Design the shaft that joins a drone motor's rotor to its propeller. Heights are from the motor's mounting face.

1. Two bearings of 8 mm bore sit at 4 to 9 mm and 21.2 to 26.2 mm. They are already pressed into the housing, so the shaft must enter both inner rings without force on the balls.
2. A spring washer, 10.6 mm outside and 0.8 mm high when fitted, lies on the upper bearing and must be held down from above.
3. The rotor's cap has an 8 mm bore from 28.5 to 37 mm and must stay fixed on the shaft.
4. The propeller has a 6 mm bore and stands from 37 to 49 mm. Above it come a 1.6 mm washer and an M6 lock nut, up to 8 mm high.
5. An M4 x 8 screw with a 1 mm washer holds the lower end and takes the 50 N lift.

The cap drives the propeller directly. Dry outdoor use. 8,000 are needed a year.

The diameters step up to a collar and down again, so the shaft is turned from both ends. 42CrMo4 is hardened and tempered to resist wear under the sliding inner rings, then ground to size.

The bearing length is 7.99 mm at most and 7.984 mm at least. It slides into both rings, whose bores may be as small as 7.992 mm. The cap's seat is 8.03 mm, a 0.03 mm press in the 8 mm bore. Between them a 10.4 mm collar, from 27 to 28.5 mm, holds down the spring washer and stops the cap. Reliefs 0.9 mm wide beside it let the grinding wheel run out.

Above the cap the stem is 5.98 mm. Its M6 thread starts at 47 mm, 2 mm inside the propeller, so the nut clamps before it runs out of thread. The end at 59 mm stands at least 0.4 mm above the nut. Lift puts only 50 N / 17.9 mm² = 2.8 MPa in the thread's core.

The lower end is tapped 9 mm deep for the 7 mm that the screw enters.

The model, in CadQuery:

```python
"""Motor shaft."""

import math
import cadquery as cq

M4 = 4
M4_TAP_DRILL = 3.3
BEARING_BORE = 8
BEARING_Z = (4, 21.2)
STATOR_H = 14
STATOR_Z = 13
RING_TOP = 30.5
CAP_SPIGOT = 2
PROP_SEAT = 37
SHAFT_Z = BEARING_Z[0]
SHAFT_TOP = 59
SHAFT_COLLAR_D = 10.4
PROP_BORE = 6
SHAFT_TAP_DEPTH, SHAFT_DRILL_DEPTH, RELIEF_D, RELIEF_W, THREAD_LEAD, CENTRE_DEPTH = 9, 12, 7.6, 0.9, 0.7, 1.5
PRESS = 0.03
LEAD_IN = 0.3


def tan(degrees):
    return math.tan(math.radians(degrees))


def turned(profile):
    """A solid of revolution from (radius, place along the axis) corners."""
    return cq.Workplane("XZ").polyline(profile).close().revolve(360, (0, 0, 0), (0, 1, 0))


STATOR_TOP = STATOR_Z + STATOR_H
CAP_Z = RING_TOP - CAP_SPIGOT
SHAFT_STEP, SHAFT_STEM_D = PROP_SEAT - 0.5, PROP_BORE - 0.02
JOURNAL_D = BEARING_BORE - 0.01  # the upper limit: it slides into both bearings, so that no press goes through their balls

journal, seat, collar, top, relief = (d / 2 for d in (JOURNAL_D, BEARING_BORE + PRESS, SHAFT_COLLAR_D, SHAFT_STEM_D, RELIEF_D))
drilled = SHAFT_Z + SHAFT_DRILL_DEPTH
shaft = turned([
    (M4 / 2, SHAFT_Z), (journal - LEAD_IN, SHAFT_Z), (journal, SHAFT_Z + LEAD_IN), (journal, STATOR_TOP - RELIEF_W),
    (relief, STATOR_TOP - RELIEF_W), (relief, STATOR_TOP), (collar, STATOR_TOP), (collar, CAP_Z), (relief, CAP_Z),
    (relief, CAP_Z + RELIEF_W), (seat, CAP_Z + RELIEF_W), (seat, SHAFT_STEP - LEAD_IN), (seat - LEAD_IN, SHAFT_STEP),
    (top, SHAFT_STEP), (top, SHAFT_TOP - THREAD_LEAD), (top - THREAD_LEAD, SHAFT_TOP),
    (CENTRE_DEPTH * tan(30), SHAFT_TOP), (0, SHAFT_TOP - CENTRE_DEPTH),
    (0, drilled + M4_TAP_DRILL / 2 / tan(59)), (M4_TAP_DRILL / 2, drilled),
    (M4_TAP_DRILL / 2, SHAFT_Z + SHAFT_TAP_DEPTH), (M4 / 2, SHAFT_Z + SHAFT_TAP_DEPTH),
])

result = shaft
```
